A camera head has a light that shines along its optical axis by way of a slanting half mirror. This part stands between the LEDs and the mirror and turns bright points into one even field.

- Datum: the chamber's floor, on the optical axis.
- Chamber: 47 mm wide, 27 mm high, closed by a flat lid.
- On either side wall stands a 2 mm wide support, 26 mm high. Its upright back lies 15 mm from the axis, toward the LEDs; the part rests against both.
- The LED board, 44 x 22 mm, has its face 37.4 mm from the axis.
- No light may pass round the edges in any quantity.
- It carries only its own weight. Clean indoor air, closed chamber.
- 300 a year.

Opal acrylic sheet scatters the light, and a flat plate is all that the chamber asks for. It is laser-cut from 2 mm sheet.

The plate is 46.6 mm wide and 26.7 mm high. That leaves 0.2 mm at each side and 0.3 mm under the lid: enough to slide in from above, and too little to leak much light. The corners have a 0.5 mm radius.

It stands on the floor against the backs of the two supports, so its front face lies 15 mm from the axis without any slot or screw. Adhesive fixes it to the chamber.

Its rear face is 20.4 mm from the LED board. Over that distance the beams of the LEDs overlap before they reach the plate, which then evens out what is left.

CAD program (CadQuery, mm):

```python
"""Coax diffuser. The chamber's floor, the datum, lies at z = 3; the optical axis is x = y = 0, and the LEDs are toward -y."""

import cadquery as cq

DIFFUSER_T = 2
COAX_H = 30
COAX_FLOOR = 3
COAX_ROOM = 47
COAX_STEP = -15

plate = (
    cq.Workplane("XY", origin=(0, COAX_STEP - DIFFUSER_T, COAX_FLOOR))
    .box(COAX_ROOM - 0.4, DIFFUSER_T, COAX_H - 0.3 - COAX_FLOOR, centered=(True, False, False))
    .edges("|Y")
    .fillet(0.5)
)

result = plate
```
